- Job: lead supply air at 3 to 6 bar to two piston valves, and on to a nozzle and a blow-off jet.
- Datum: X from the rear face, Y from the middle, Z from the base.
- Inlet fitting: M14 x 1, X 0, Z 26; shank 9.5 long, O-ring in a 15 bore 2.2 deep.
- Valve bushes: X 40 (nozzle) and X 21 (jet), top at Z 39, flange 13.6. Supply air surrounds them. Each stands on a 10.6 x 2.5 rubber ring, underside at Z 21.2.
- Plate on top, 60 x 20: six 2.9 thread-forming screws at X 5.5, 30.5, 49.5, Y ±7; four pegs, 5.8 long, at X 9.6 to 12 and 53.7 to 57.9, Y ±5.3 to ±7.5; gasket 1 wide, 2 high, squeezed to 1.6; 1.1 feed hole to the pilot valves at X 48.2, Y 0, open to the supply air below.
- Front face X 60: nozzle in a 10 bore, Z 18, 5 long; jet in a 5 bore, Z 4.7, 4 long.
- Next housing: side recesses 6.1 deep, 5.7 high, 4.1 wide, at Z 9.8 and 28; 2 mm cross pins at X 62.6.
- Width available: 22.
- 100 N sideways on the inlet, 13.5 behind the rear face.
- 5,000 a year.

Air comes in at one end and leaves at the other, with two valves entered from above. That many crossing passages suit injection moulding with slides, and glass-filled PBT is stiff enough for pressure and screws. The M14 thread is cut afterwards.

One chamber, 13.8 mm wide at each bush, feeds both valves. Below each bush an 11 mm socket holds the rubber ring. The nozzle's way is 4.6 mm wide; the jet's way, 4.4 mm, runs under the well at X 40. Passages and corings have 0.6° of draft, while seal seats stay parallel. A groove 1.35 mm wide round the chamber takes the gasket, 1.6 mm deep for its squeeze.

Corings from top and base thin the thick places. Four lugs, 4 mm thick and 5.5 mm high, enter the next housing. The hose load gives 100 × 76 / 16 / 2 = 238 N on each, or 30 MPa on a 2 mm pin if they share evenly. Shallow ribs mark the sides.

CAD program (CadQuery, mm):

```python
"""Valve housing."""

from math import radians, sqrt, tan
import cadquery as cq

WIDTH = 20
CORNER_R = 1
DRAFT = 0.6  # degrees, on passages and corings; seal seats are parallel
SLOPE = tan(radians(DRAFT))
POCKET_R = 1
LEAD_IN = 0.4
SEAT_GAP = 0.3  # under a spigot
SQUEEZE = 0.8  # what is left of the gasket's height
JET_Z = 18
INLET_Z = 26
PANEL_DEPTH = 0.4
RIB_W, RIB_H, RIB_PITCH = 2.9, 0.25, 4.25
RIB_FOOT_Z, RIB_TOP_Z, RIB_RAMP = 12.5, 25, 2.5
SPIGOT_D, SPIGOT_PITCH = 14, 1  # M14 x 1
INLET_SPIGOT_L = 9.5
SOCKET_SEAL_D, SOCKET_SEAL_L, SOCKET_CORE = 15, 2.2, 13
INLET_SOCKET_L = INLET_SPIGOT_L + SPIGOT_PITCH
BLOCK_L = 60
HOUSING_H = 39
PANEL_L, BLOCK_RIBS = 48, 11
SCREW_XS, SCREW_Y = (5.5, 30.5, 49.5), 7
SCREWS = [(x, y) for x in SCREW_XS for y in (-SCREW_Y, SCREW_Y)]
SCREW_D = 2.9
SCREW_PILOT = 2.4
SCREW_DEPTH = 7.2
LUG_L = 6
LUG_H = 5.5
LUG_T = 4  # each pin fills both its lugs
PIN_D = 2
PIN_X = 2.6
PIN_ZS = (9.8, 28)
BLOW_X, SUCK_X = 21, 40  # the main valves
CHAMBER_D, CHAMBER_Z, LINK_W, FEED_X = 13.8, 25.5, 4.6, 48.2  # the supply chamber
WINDOW_X, WINDOW_W, WINDOW_H = 12, 8, 4.8  # from the inlet into that chamber
WELL_D, OUTLET_D = 5.4, 4.6
BLOW_Z, BLOW_WAY_D = 4.7, 4.4
HOUSING_TOP_POCKETS = [(2, 10.6, -3.8, 3.8, 4), (9, 12.6, 5.2, 7.6, 7), (28, 33, -1.9, 1.9, 30), (53.6, 58, -7.6, 7.6, 14),
                       (53.6, 58, 5.2, 7.6, 16.5)]
HOUSING_BASE_POCKETS = [(2, 16.3, -7.6, 7.6, 17), (4, 16, 5.2, 7.6, 19), (13.3, 16, 4.4, 7.6, 23.6), (13.3, 53, 5, 7.6, 19.4),
                        (26, 35, 4.4, 7.6, 23.6), (28.6, 32.4, 4.4, 7.6, 30), (45, 51.5, 4.4, 7.6, 23.6), (48, 51.5, 4.4, 7.6, 30),
                        (50, 58, 4.4, 7.6, 13.4)]
WEB_POCKET_W, WEB_POCKET_H, WEB_POCKET_Z, WEB_POCKET_L = 5, 3, 10.1, 24.5
BORE = 10
SEAT_SOCKET_D = 11
SEAT_SOCKET_L = 4.3
BUSH_H = HOUSING_H - CHAMBER_Z
FRAME_KERB_W, FRAME_KERB_H, FRAME_GROOVE_W, FRAME_H = 0.5, 0.7, 1.35, 2  # the groove is in the housing's top; the air presses the gasket to its high wall
NOZZLE_SPIGOT_L = 5
JET_SEAT_D = 5
JET_HALF = 4


def cored(d, start, end):
    """Corners of a drafted hole that is d wide at its start."""
    return [(d / 2, start), (d / 2 - (end - start) * SLOPE, end)]


def seat(d, depth):
    """Corners of a parallel seat with its lead-in."""
    return [(d / 2 + LEAD_IN * 0.6, 0), (d / 2, LEAD_IN * 1.5), (d / 2, depth)]


def hole(corners, mouth, way):
    """A body of revolution from (radius, depth) corners, going from its mouth along way."""
    across = cq.Vector(0, 1, 0)
    plane = cq.Plane(origin=mouth, xDir=across, normal=across.cross(cq.Vector(*way)))
    points = [(0, corners[0][1]), *corners, (0, corners[-1][1])]
    return cq.Workplane(plane).polyline(points).close().revolve(360, (0, 0), (0, 1))


def drafted_core(plane, width, height, depth):
    """A drafted core with rounded corners, centred on the plane's origin."""
    plan = cq.Sketch().rect(width, height).vertices().fillet(POCKET_R)
    return cq.Workplane(plane).placeSketch(plan).extrude(depth, taper=DRAFT)


def pockets(rows, z, way):
    """Drafted corings from the face at z, upward (1) or downward (-1)."""
    cores = cq.Workplane("XY")
    for x0, x1, y0, y1, depth in rows:
        for a, b in sorted({(y0, y1), (-y1, -y0)}):
            plane = cq.Plane(origin=((x0 + x1) / 2, (a + b) / 2, z), xDir=(1, 0, 0), normal=(0, 0, way))
            cores = cores.union(drafted_core(plane, x1 - x0, b - a, depth))
    return cores


def chamber_plan(grow=0.0):
    """The supply chamber round both bushes, with its nose under the pilots' feed hole."""
    r = CHAMBER_D / 2 + grow
    half = LINK_W / 2 + grow
    bend = 2.4 - grow
    # where the bends meet the link (reach, half) and the round (tx, ty), from a valve's axis
    reach = sqrt((r + bend) ** 2 - (half + bend) ** 2)
    tx = reach * r / (r + bend)
    ty = (half + bend) * r / (r + bend)
    top = cq.Plane(origin=(0, 0, HOUSING_H), xDir=(1, 0, 0), normal=(0, 0, -1))
    return (
        cq.Workplane(top)
        .moveTo(FEED_X, half)
        .lineTo(SUCK_X + reach, half)
        .tangentArcPoint((SUCK_X + tx, ty), relative=False)
        .tangentArcPoint((SUCK_X - tx, ty), relative=False)
        .tangentArcPoint((SUCK_X - reach, half), relative=False)
        .lineTo(BLOW_X + reach, half)
        .tangentArcPoint((BLOW_X + tx, ty), relative=False)
        .tangentArcPoint((BLOW_X + tx, -ty), relative=False)
        .tangentArcPoint((BLOW_X + reach, -half), relative=False)
        .lineTo(SUCK_X - reach, -half)
        .tangentArcPoint((SUCK_X - tx, -ty), relative=False)
        .tangentArcPoint((SUCK_X + tx, -ty), relative=False)
        .tangentArcPoint((SUCK_X + reach, -half), relative=False)
        .lineTo(FEED_X, -half)
        .tangentArcPoint((FEED_X, half), relative=False)
        .close()
    )


def threaded_socket(depth):
    """Corners of the M14 x 1 socket of a port insert, with the seat for its O-ring."""
    return [*seat(SOCKET_SEAL_D, SOCKET_SEAL_L), (SPIGOT_D / 2, SOCKET_SEAL_L), (SPIGOT_D / 2, depth)]


def lugs():
    """The four lugs that reach across the seam, X from the seam."""
    inner = WIDTH / 2 - LUG_T
    points = [(-CORNER_R, inner), (0, inner), (LUG_L, inner + 0.1), (LUG_L, WIDTH / 2), (-CORNER_R, WIDTH / 2)]
    body = cq.Workplane("XY")
    for z in PIN_ZS:
        lug = cq.Workplane("XY", origin=(0, 0, z)).polyline(points).close().extrude(LUG_H / 2, both=True)
        body = body.union(lug.mirror("XZ", union=True))
    return body


def side_ribs(x, count):
    """Ribs on both sunk panels, centred on x; their tops run out into the panel."""
    floor = WIDTH / 2 - PANEL_DEPTH
    pair = (
        cq.Workplane("YZ")
        .polyline([(floor, RIB_FOOT_Z), (floor + RIB_H, RIB_FOOT_Z), (floor + RIB_H, RIB_TOP_Z - RIB_RAMP), (floor, RIB_TOP_Z)])
        .close()
        .extrude(RIB_W / 2, both=True)
        .mirror("XZ", union=True)
        .val()
    )
    return (
        cq.Workplane("XY", origin=(x, 0, 0))
        .rarray(RIB_PITCH, 1, count, 1)
        .eachpoint(lambda loc: pair.moved(loc), useLocalCoordinates=True)
    )


def housing_top_cores():
    down = (0, 0, -1)
    cores = chamber_plan().extrude(BUSH_H, taper=DRAFT)
    rebate = FRAME_KERB_W + FRAME_GROOVE_W
    cores = cores.union(chamber_plan(rebate).extrude(SQUEEZE * FRAME_H - FRAME_KERB_H))
    groove = chamber_plan(rebate).extrude(SQUEEZE * FRAME_H).cut(chamber_plan(FRAME_KERB_W).extrude(SQUEEZE * FRAME_H))
    cores = cores.union(groove)
    for x, floor in ((SUCK_X, JET_Z - OUTLET_D / 2 - 0.3), (BLOW_X, BLOW_Z - BLOW_WAY_D / 2 - 0.3)):
        well = [*seat(SEAT_SOCKET_D, SEAT_SOCKET_L), *cored(WELL_D, SEAT_SOCKET_L, CHAMBER_Z - floor)]
        cores = cores.union(hole(well, (x, 0, CHAMBER_Z), down))
    for x, y in SCREWS:
        cores = cores.union(hole([(SCREW_D / 2, 0), *cored(SCREW_PILOT, 0.5, SCREW_DEPTH)], (x, y, HOUSING_H), down))
    return cores.union(pockets(HOUSING_TOP_POCKETS, HOUSING_H, -1))


def housing_rear_core():
    socket = [*threaded_socket(INLET_SOCKET_L), *cored(SOCKET_CORE, INLET_SOCKET_L, WINDOW_X)]
    window = cq.Plane(origin=(WINDOW_X, 0, INLET_Z + WINDOW_H / 2), xDir=(0, 1, 0), normal=(1, 0, 0))
    return hole(socket, (0, 0, INLET_Z), (1, 0, 0)).union(drafted_core(window, WINDOW_W, WINDOW_H, 4))


def housing_front_cores():
    back = (-1, 0, 0)
    depth = NOZZLE_SPIGOT_L + SEAT_GAP
    cores = hole([*seat(BORE, depth), *cored(OUTLET_D, depth, BLOCK_L - SUCK_X)], (BLOCK_L, 0, JET_Z), back)
    depth = JET_HALF + SEAT_GAP
    cores = cores.union(hole([*seat(JET_SEAT_D, depth), *cored(BLOW_WAY_D, depth, BLOCK_L - BLOW_X)], (BLOCK_L, 0, BLOW_Z), back))
    web = cq.Plane(origin=(BLOCK_L, 0, WEB_POCKET_Z), xDir=(0, 1, 0), normal=back)
    return cores.union(drafted_core(web, WEB_POCKET_W, WEB_POCKET_H, WEB_POCKET_L))


def make_valve_housing():
    housing = (
        cq.Workplane("XY")
        .box(BLOCK_L, WIDTH, HOUSING_H, centered=(False, True, False))
        .edges("|Z")
        .fillet(CORNER_R)
    )
    for side in (-1, 1):  # sunk panels with their ribs
        panel = cq.Workplane("XY", origin=(BLOCK_L / 2, side * (WIDTH - PANEL_DEPTH) / 2, RIB_FOOT_Z)).box(
            PANEL_L, PANEL_DEPTH, HOUSING_H - RIB_FOOT_Z, centered=(True, True, False)
        )
        housing = housing.cut(panel)
    housing = housing.union(side_ribs(BLOCK_L / 2, BLOCK_RIBS))
    housing = housing.union(lugs().translate((BLOCK_L, 0, 0)))
    pins = (
        cq.Workplane("XZ")
        .pushPoints([(BLOCK_L + PIN_X, z) for z in PIN_ZS])
        .circle(PIN_D / 2)
        .extrude(WIDTH / 2, both=True)
    )
    housing = housing.cut(pins)
    for cores in (housing_top_cores(), pockets(HOUSING_BASE_POCKETS, 0, 1), housing_rear_core(), housing_front_cores()):
        housing = housing.cut(cores)
    return housing


result = make_valve_housing()
```
